The front flange bolts a servo motor to its machine and carries the front bearing, which sees 1.24 kN radially and about 100 C. From the mounting face and shaft axis, x to the right and y up, the machine asks for a 110 j6 pilot 2.7 mm high and four M8 bolts on a 130 mm circle at 45 degrees, with nothing else standing over the face outside the pilot; the 62 x 17 mm bearing lies from 10.5 to 27.5 mm behind the face, and a plate on four M4 screws, on a 72 mm circle at top, bottom and sides, clamps its outer ring. The motor's body begins 12.2 mm behind the face with a 102 mm bore to be sealed, eight M4 threads at (±30.8, ±51.5) and (±51.5, ±30.8), and a 4 mm dowel at (18.7, -51.8) that stands out 3.5 mm; 6,000 a year.

Ribs, pockets and a deep bearing hub in one piece call for die casting, in A380, and 6,000 a year pays for the die. The functional faces are then turned, with 0.5 mm of stock.

A 3 mm web, set 10 mm behind the mounting face, joins the outer ring to the hub. Four ribs on the diagonals lead the bearing's load toward the bolts. They are cored from behind so that the walls stay even.

The eight screws go in from the front. Their pockets are 8 mm deep, so 4 mm heads stay 4 mm below the mounting face. The bearing stops on a 5 mm high shoulder, and the seat ends 0.15 mm short of its rear face. The clamping plate therefore presses on the ring first, which matters because hot aluminium lets go of a steel ring. A 101.97 mm spigot with an O-ring groove centres and seals the body, and the dowel's hole has 0.1 mm of play.

The model, in CadQuery:

```python
"""Front flange."""

import math
import cadquery as cq

FRAME = 113.7
HALF = FRAME / 2
BOLT_CIRCLE, BOLT_HOLE = 130, 10
PILOT_D, PILOT_H = 110, 2.7
FLANGE_T = 12.2
STOCK = 0.5  # cast on where a face is machined
LEAD_IN = 0.6
BLEND = 0.8
SEAT_D, SPIGOT_D, SPIGOT_L = 102, 101.97, 5  # the housing's bore, and the spigots in it
GROOVE_D = 99.7
GROOVE_W = 2.15
GROOVE_FROM = 1.3
DOWEL_D = 4
DOWEL_DEPTH = 4.5
DOWEL_PLAY = 0.1
DOWEL_XY = (18.7, -51.8)
PITCH = {3: 0.5, 4: 0.7, 8: 1.25}
CLEARANCE = {3: 3.4, 4: 4.5}
DRILL_POINT = 140
FLANGE_CORNER, FLANGE_DRAFT = 4, 1.5
TRIM_LAND = (54, 1.5, 0.4)  # along the top's rear edge, where the casting's overflow is trimmed: length, width, height
RING_BORE, RECESS_DEPTH, WEB_T = 95.5, 10, 3
BOSS_D, BOSS_H, SEAL_BORE, SEAL_DEPTH, BEARING_WINDOW = 71, 1, 60, 8, 52
RIB_W, RIB_TOP, PAD_W, PAD_R, PAD_TOP = 12, -3.5, 19, 37.6, -0.8
POCKET_DEPTH, POCKET_R, POCKET_SIDES = 8, 4.2, (86, 139)
NOTCH_R, NOTCH_W = 51.3, 11
FLANGE_SCREW_XY = (30.8, 51.5)
FLANGE_HUB_D, KEEPER_CIRCLE, KEEPER_BOSS_D = 69, 72, 8.5
RIB_CORE_FROM, RIB_CORE_TO = 36.4, 45.7
NECK_CORE_R, NECK_CORE = 55.2, (14, 4.6)
RIM_CORE_R, RIM_CORE_W, RIM_CORE_SPAN, RIM_CORE_DEPTH = 53.6, 2.6, 27, 7
KEEPER_T = 2.5
KEEPER_SCREW_L = 10
KEEPER_GRIP = 0.15  # the bearing stands so far out of its seat, so that the keeper clamps it
FRONT_BEARING, FRONT_BEARING_AT = (25, 62, 17, 36.6, 11.5), -27.5  # 6305, at its rear face


def polar(r, degrees):
    return r * math.cos(math.radians(degrees)), r * math.sin(math.radians(degrees))


def four(x, y):
    return [(x, y), (-x, y), (-x, -y), (x, -y)]


def level(z, x=0):
    """A workplane parallel to XY."""
    return cq.Workplane("XY", origin=(x, 0, z))


def around(tool, start=0):
    """Four copies of a tool about z, a quarter turn apart."""
    copies = [tool.rotate((0, 0, 0), (0, 0, 1), start + 90 * k).val() for k in range(4)]
    return cq.Workplane(obj=cq.Compound.makeCompound(copies))


def rounded(width, height, radius):
    return cq.Sketch().rect(width, height).vertices().fillet(radius)


def outline(corners):
    """A sketch through corners (x, y), or (x, y, radius) where they are rounded."""
    points = [corner[:2] for corner in corners]
    sketch = cq.Sketch().polygon([*points, points[0]])
    for x, y, radius in [corner for corner in corners if len(corner) > 2]:
        sketch = sketch.vertices(cq.selectors.NearestToPointSelector((x, y, 0))).fillet(radius).reset()
    return sketch


def turned(corners):
    """The body that a half section (radius, z) sweeps about z."""
    return cq.Workplane("XZ").placeSketch(outline(corners)).revolve(360, (0, 0, 0), (0, 1, 0))


def blended(body, added):
    """Both bodies in one, with a fillet along the edges where they meet."""
    old = cq.Compound.makeCompound(body.edges().vals() + added.edges().vals())
    return (
        body.union(added)
        .edges()
        .filter(lambda e: cq.Vertex.makeVertex(*e.positionAt(0.5).toTuple()).distance(old) > 0.001)
        .fillet(BLEND)
    )


def drill_tip(d):
    return d / 2 / math.tan(math.radians(DRILL_POINT / 2))


def tap_drill(d):
    return round(d - PITCH[d], 1)


def drilled_depth(d, thread_l):
    return thread_l + 3 * PITCH[d]


def blind_hole(d, depth):
    """A drilled hole, down from z = 0."""
    return turned([(0, 0), (d / 2, 0), (d / 2, -depth), (0, -depth - drill_tip(d))])


def tapped_hole(d, thread_l):
    """A blind thread, down from z = 0, with the tap drill's hole below it."""
    core, depth = tap_drill(d), drilled_depth(d, thread_l)
    return turned([(0, 0), (d / 2, 0), (d / 2, -thread_l), (core / 2, -thread_l), (core / 2, -depth), (0, -depth - drill_tip(core))])


def spigot_profile(face, way):
    """From a joint face over the spigot with its O-ring groove to the spigot's end; way is 1 or -1 along z."""
    steps = [(SPIGOT_D, 0), (SPIGOT_D, GROOVE_FROM), (GROOVE_D, GROOVE_FROM), (GROOVE_D, GROOVE_FROM + GROOVE_W),
             (SPIGOT_D, GROOVE_FROM + GROOVE_W), (SPIGOT_D, SPIGOT_L - LEAD_IN), (SPIGOT_D - 2 * LEAD_IN, SPIGOT_L)]
    return [(d / 2, face + way * z) for d, z in steps]


FLANGE_SCREWS = four(*FLANGE_SCREW_XY) + four(*FLANGE_SCREW_XY[::-1])
BOLT_HOLES = [polar(BOLT_CIRCLE / 2, 45 + 90 * k) for k in range(4)]
KEEPER_SCREWS = [polar(KEEPER_CIRCLE / 2, 90 * k) for k in range(4)]
SWEEP = FRAME * 0.75  # a radius beyond every corner
FRONT_SEAT_AT = FRONT_BEARING_AT + FRONT_BEARING[2]
FLANGE_HUB_AT = FRONT_BEARING_AT + KEEPER_GRIP
KEEPER_THREAD_L = KEEPER_SCREW_L - KEEPER_T + 1.5


def screw_pocket(radius):
    """A section of the pocket beside an ear, open to the flange's edge, with its round about the screw."""
    first, second = POCKET_SIDES
    back_off = polar(radius / math.sin(math.radians(second - first) / 2), (first + second) / 2)
    apex = cq.Vector(*FLANGE_SCREW_XY) - cq.Vector(*back_off)
    ends = [apex + cq.Vector(*polar(32, side)) for side in POCKET_SIDES]
    return outline([(apex.x, apex.y, radius), *[(end.x, end.y) for end in ends]])


def flange_casting():
    back, top, boss = -FLANGE_T - STOCK, PILOT_H + STOCK, BOSS_H
    web, spigot, hub = -RECESS_DEPTH - WEB_T, -FLANGE_T - SPIGOT_L - STOCK, FLANGE_HUB_AT - STOCK
    ring, pilot, seal = RING_BORE / 2, PILOT_D / 2 + STOCK, SEAL_BORE / 2 - STOCK
    seat, window = FRONT_BEARING[1] / 2 - STOCK, BEARING_WINDOW / 2 - STOCK

    casting = level(back).placeSketch(rounded(FRAME, FRAME, FLANGE_CORNER)).extrude(STOCK - back, taper=FLANGE_DRAFT)
    casting = casting.union(
        level(back).center(0, HALF + TRIM_LAND[2] - 1).rect(TRIM_LAND[0], 2)
        .extrude(STOCK + TRIM_LAND[1], taper=2 * FLANGE_DRAFT)
    )
    casting = casting.cut(level(0).circle(SEAT_D / 2 - 1).extrude(2 * FLANGE_T, both=True))

    # Pilot ring, recess, seal boss, bearing hub and spigot
    casting = casting.union(turned([
        (pilot + 0.3, back), (pilot + 0.3, 0), (pilot, top), (ring, top), (ring - 0.8, -RECESS_DEPTH, 2),
        (BOSS_D / 2 + 0.8, -RECESS_DEPTH, 2), (BOSS_D / 2, boss), (seal + 0.2, boss), (seal - 0.3, STOCK - SEAL_DEPTH, 0.8),
        (window + 0.2, STOCK - SEAL_DEPTH), (window - 0.2, FRONT_SEAT_AT - STOCK), (seat - 0.5, FRONT_SEAT_AT - STOCK, 0.8),
        (seat + 0.2, hub), (FLANGE_HUB_D / 2, hub), (FLANGE_HUB_D / 2 + 0.6, web, 1), (ring - 0.8, web, 1),
        (ring - 0.4, spigot), (SPIGOT_D / 2 + 0.3, spigot), (SPIGOT_D / 2 + 0.7, back)]))

    # Four ribs on the diagonals, each with a pad on the boss
    pad_r, pad_y, pad_from = PAD_R + 0.7, (PAD_W + 1) / 2, BOSS_D / 2 - 3
    pad_x = math.sqrt(pad_r**2 - pad_y**2)
    pad = (
        level(-RECESS_DEPTH - 1)
        .moveTo(pad_from, -pad_y)
        .lineTo(pad_x, -pad_y)
        .threePointArc((pad_r, 0), (pad_x, pad_y))
        .lineTo(pad_from, pad_y)
        .close()
        .extrude(RECESS_DEPTH + 1 + PAD_TOP, taper=3.5)
    )
    casting = casting.union(around(pad, 45))
    rib = (
        level(-RECESS_DEPTH - 1, (BOSS_D + RING_BORE) / 4)
        .rect((RING_BORE - BOSS_D) / 2 + 4, RIB_W + 1)
        .extrude(RECESS_DEPTH + 1 + RIB_TOP, taper=4)
    )
    casting = blended(casting, around(rib, 45))

    # Bosses for the keeper's screws
    boss_r, boss_l = KEEPER_BOSS_D / 2 + 0.5, web + 1 - hub
    boss_end_r = boss_r - boss_l * math.tan(math.radians(3))
    bosses = [cq.Solid.makeCone(boss_end_r, boss_r, boss_l, cq.Vector(x, y, hub)) for x, y in KEEPER_SCREWS]
    casting = blended(casting, cq.Workplane(obj=cq.Compound.makeCompound(bosses)))

    # Eight screw pockets, each with a notch in the pilot ring
    height = POCKET_DEPTH + top + 1
    flare = height * math.tan(math.radians(3.5))
    pocket = (
        level(-POCKET_DEPTH)
        .placeSketch(screw_pocket(POCKET_R), screw_pocket(POCKET_R + flare).moved(cq.Location(cq.Vector(0, 0, height))))
        .loft(ruled=True)
    )
    casting = casting.cut(around(pocket)).cut(around(pocket.mirror("XZ")))
    flare = top * math.tan(math.radians(10))
    notch = (
        level(STOCK + 0.2, NOTCH_R + 4)
        .placeSketch(
            rounded(8, NOTCH_W, 2.5),
            rounded(8 + 2 * flare, NOTCH_W + 2 * flare, 2.5 + flare).moved(cq.Location(cq.Vector(0, 0, top))),
        )
        .loft(ruled=True)
    )
    for x, y in FLANGE_SCREWS:
        casting = casting.cut(notch.rotate((0, 0, 0), (0, 0, 1), math.degrees(math.atan2(y, x))))

    # Cored from the back, to keep the walls even under the ribs, at the ears' necks and beside the pockets
    rib_core = (
        level(web - 0.1, (RIB_CORE_FROM + RIB_CORE_TO) / 2)
        .placeSketch(rounded(RIB_CORE_TO - RIB_CORE_FROM, RIB_W - 4, 1.5))
        .extrude(RIB_TOP - WEB_T - web, taper=5)
    )
    casting = casting.cut(around(rib_core, 45))
    neck_core = level(back, NECK_CORE_R).slot2D(*NECK_CORE, 90).extrude(-WEB_T - back - 1, taper=3.3)
    casting = casting.cut(around(neck_core, 45))
    casting = casting.cut(
        level(back)
        .pushPoints(four(*DOWEL_XY) + four(*DOWEL_XY[::-1]))
        .circle(DOWEL_D / 2 - 0.05)
        .extrude(-WEB_T - back - 1, taper=3.3)
    )
    inner, outer, half_span = RIM_CORE_R - RIM_CORE_W / 2, RIM_CORE_R + RIM_CORE_W / 2, RIM_CORE_SPAN / 2
    rim_core = (
        level(back)
        .moveTo(*polar(outer, -half_span))
        .threePointArc((outer, 0), polar(outer, half_span))
        .tangentArcPoint(polar(inner, half_span), relative=False)
        .threePointArc((inner, 0), polar(inner, -half_span))
        .tangentArcPoint(polar(outer, -half_span), relative=False)
        .close()
        .extrude(RIM_CORE_DEPTH, taper=3.5)
    )
    casting = casting.cut(around(rim_core))
    for x, y in KEEPER_SCREWS:
        casting = casting.cut(cq.Workplane(obj=cq.Solid.makeCone(
            tap_drill(4) / 2 - 0.05, 1.1, KEEPER_THREAD_L + 2, cq.Vector(x, y, hub))))

    # Cored bolt holes
    for x, y in BOLT_HOLES:
        casting = casting.cut(cq.Workplane(obj=cq.Solid.makeCone(
            BOLT_HOLE / 2 - 0.9, BOLT_HOLE / 2 - 0.25, STOCK - back, cq.Vector(x, y, back))))
    return casting


pilot, seal, seat, window = PILOT_D / 2, SEAL_BORE / 2, FRONT_BEARING[1] / 2, BEARING_WINDOW / 2
inside, end = RING_BORE / 2 - 3, -FLANGE_T - SPIGOT_L

# Turned: mounting face, pilot, seal bore, bearing seat, spigot and joint face
flange = flange_casting().intersect(turned([
    (SWEEP, 0), (pilot, 0), (pilot, PILOT_H - LEAD_IN), (pilot - LEAD_IN, PILOT_H), (seal + LEAD_IN + PILOT_H - BOSS_H, PILOT_H),
    (seal, BOSS_H - LEAD_IN), (seal, -SEAL_DEPTH), (window, -SEAL_DEPTH), (window, FRONT_SEAT_AT),
    (seat, FRONT_SEAT_AT), (seat, FLANGE_HUB_AT + LEAD_IN), (seat + LEAD_IN, FLANGE_HUB_AT), (inside, FLANGE_HUB_AT),
    (inside, end), *spigot_profile(-FLANGE_T, -1)[::-1], (SWEEP, -FLANGE_T)]))

flange = flange.cut(level(0).pushPoints(BOLT_HOLES).circle(BOLT_HOLE / 2).extrude(2 * FLANGE_T, both=True))
flange = flange.cut(
    level(-FLANGE_T).pushPoints(FLANGE_SCREWS).circle(CLEARANCE[4] / 2).extrude(FLANGE_T - POCKET_DEPTH)
)
keeper_hole = tapped_hole(4, KEEPER_THREAD_L).rotate((0, 0, 0), (1, 0, 0), 180)
for x, y in KEEPER_SCREWS:
    flange = flange.cut(keeper_hole.translate((x, y, FLANGE_HUB_AT)))
dowel_hole = blind_hole(DOWEL_D + DOWEL_PLAY, DOWEL_DEPTH).rotate((0, 0, 0), (1, 0, 0), 180)
flange = flange.cut(dowel_hole.translate((*DOWEL_XY, -FLANGE_T)))

result = flange
```
